We need the swinging handle of a steriliser basket. The datum is its pivot line, a diameter of the basket. The ends turn in two notches of the wall, 6 mm wide and 6.5 high; the wall is 268 mm inside and 270 outside. Each end must be secured outside the wall to keep it in, yet all of it has to pass a 300 mm bore. The rim above has a 250 mm opening, and its top face is 5.5 mm over the pivot. Folded either way, the handle must lie level and below that face, because another basket stands there. It then leans on a 45 degree rest, whose face crosses the pivot's level 117 mm from the pivot line. Raised, it lifts 74 N, and a hand must fit between it and bottles that stand 46.5 mm above the pivot. Steam reaches 134 °C. Plan for 1200 a year.

One piece of 5 mm 304 stainless wire, bent in a plane, makes the whole handle. The wire turns in the 6 mm notches with 1 mm to spare.

The bow is a half circle of 107 mm radius, set 6.5 mm off the pivot line, so its crown lies 113.5 mm from that line. There a 5 mm wire touches the 45 degree rest exactly when the handle is level: 117 - 2.5 × 1.41 = 113.5. Its top is then 3 mm under the rim's face, and the next basket stands free of it. The bow also passes the 250 mm opening.

Raised, the crown leaves 113.5 - 2.5 - 46.5 = 64.5 mm above the bottles, enough for a hand.

At each side the wire turns outward along the pivot, on a 5 mm radius. The ends are 282 mm apart: 6 mm beyond the wall, where a washer can be welded on, and still 18 mm less than the bore.

The part in FreeCAD (millimetres):

```python
"""Basket bail."""

import math
import FreeCAD as App
import Part
from FreeCAD import Vector

WIRE_D = 5
BAIL_R = 107
BAIL_BEND = 5
BAIL_OFFSET = 6.5
BAIL_END = 141


def bail_line():
    c = math.cos(math.radians(45))
    bend_x = BAIL_R + BAIL_BEND
    bend_mid = (bend_x - BAIL_BEND * c, BAIL_BEND * (1 - c))
    arc_mid = (BAIL_R * c, BAIL_OFFSET + BAIL_R * c)
    top = Vector(0, BAIL_OFFSET + BAIL_R, 0)

    edges = [
        Part.LineSegment(Vector(BAIL_END, 0, 0), Vector(bend_x, 0, 0)),
        Part.Arc(Vector(bend_x, 0, 0), Vector(*bend_mid, 0), Vector(BAIL_R, BAIL_BEND, 0)),
        Part.LineSegment(Vector(BAIL_R, BAIL_BEND, 0), Vector(BAIL_R, BAIL_OFFSET, 0)),
        Part.Arc(Vector(BAIL_R, BAIL_OFFSET, 0), Vector(*arc_mid, 0), top),
        Part.Arc(top, Vector(-arc_mid[0], arc_mid[1], 0), Vector(-BAIL_R, BAIL_OFFSET, 0)),
        Part.LineSegment(Vector(-BAIL_R, BAIL_OFFSET, 0), Vector(-BAIL_R, BAIL_BEND, 0)),
        Part.Arc(Vector(-BAIL_R, BAIL_BEND, 0), Vector(-bend_mid[0], bend_mid[1], 0), Vector(-bend_x, 0, 0)),
        Part.LineSegment(Vector(-bend_x, 0, 0), Vector(-BAIL_END, 0, 0)),
    ]
    return Part.Wire([e.toShape() for e in edges])


path = bail_line()
d = WIRE_D

profile = Part.Wire([Part.makeCircle(d / 2, Vector(BAIL_END, 0, 0), Vector(-1, 0, 0))])

result = path.makePipeShell([profile], True, False)
Part.show(result)
```
